This part carries the magnet rotor of the tilt motor on the telescope's shaft. Distances are along the shaft from the head's middle. The rotor is a ring, 44 mm outside, 32 mm inside and 13 mm long, and belongs at 64 to 77 mm. It runs in a stator of 45 mm bore, so only 0.5 mm is free all round. The shaft is stainless 420, 24.96 mm across, with a parallel key 4 x 4 x 12. At 60 mm ends a 7005 bearing, whose inner ring is 32 mm outside; its seal and outer ring don't turn with the shaft. A nut, 36 mm across, tightens at 78 mm, and its clamping force has to reach that inner ring through this part. Peak torque is 0.65 N m, in both directions. It works at 0 to 40 °C plus the motor's own heat. 500 a year.

The hub is a sleeve between nut and bearing, 18 mm long, turned from stainless 420 like the shaft, so both grow alike when the motor warms them.

Its nose is 31 mm across and touches only the bearing's inner ring. The 36 mm collar that locates the rotor starts 1 mm further out, so it can't rub on the seal.

The rotor is bonded on a 31.9 mm seat. The 0.1 mm of play is for the adhesive and puts the rotor at most 0.05 mm off centre, a tenth of the gap to the stator. Two shallow grooves hold more adhesive.

Torque goes through the key: 0.65 N m / 12.5 mm = 52 N, which is slight. The keyway is 1.8 mm deep and leaves about 1.2 mm of steel where a glue groove crosses it, enough for that force. The 25 mm bore has a lead-in at both ends and slides on with 0.04 mm of play.

CAD program (FreeCAD, mm):

```python
"""Rotor hub."""

import math
import FreeCAD as App
import Part
from FreeCAD import Vector

GLUE = 0.1
UNDERCUT = (2, 0.3)
KEY_W = 4
KEYWAY_DEPTH = 1.8
TILT_BEARING = (25, 32, 47, 12)
TILT_HUB_X = 60
TILT_NUT_X = 78
TILT_ROTOR, TILT_ROTOR_X = (44, 32, 13), 64


def hub_keyway(bore, zs):  # DIN 6885
    return Part.makeBox(bore / 2 + KEYWAY_DEPTH, KEY_W, zs[1] - zs[0], Vector(0, -KEY_W / 2, zs[0]))


def hub_bore(d, start, end):
    """Profile of a hub's bore, with a lead-in at both ends."""
    lead = math.copysign(0.5, end - start)
    return [(d / 2 + 0.5, start), (d / 2, start + lead), (d / 2, end - lead), (d / 2 + 0.5, end)]


seat, nose = (TILT_ROTOR[1] - GLUE) / 2, TILT_BEARING[1] / 2 - 0.5
profile = [(nose, TILT_HUB_X), (nose, TILT_HUB_X + 1), (18, TILT_HUB_X + 1), (18, TILT_ROTOR_X)]
for z, end in ((TILT_ROTOR_X, TILT_ROTOR_X + 7), (TILT_ROTOR_X + 7, TILT_NUT_X - 0.5)):  # glue grooves
    profile += [(seat - UNDERCUT[1], z), (seat - UNDERCUT[1], z + UNDERCUT[0]), (seat, z + UNDERCUT[0]), (seat, end)]
profile += [(seat - 0.5, TILT_NUT_X), *hub_bore(TILT_BEARING[0], TILT_NUT_X, TILT_HUB_X)]

wire = Part.makePolygon([Vector(r, 0, z) for r, z in profile + profile[:1]])
hub = Part.Face(wire).revolve(Vector(0, 0, 0), Vector(0, 0, 1), 360)
rim = [e for e in hub.Edges if isinstance(e.Curve, Part.Circle)
       and abs(e.Curve.Radius - 18) < 1e-6 and abs(e.Curve.Center.z - (TILT_HUB_X + 1)) < 1e-6]
hub = hub.makeFillet(0.5, rim)
hub = hub.cut(hub_keyway(TILT_BEARING[0], (TILT_HUB_X, TILT_NUT_X)))

result = hub.removeSplitter()
Part.show(result)
```
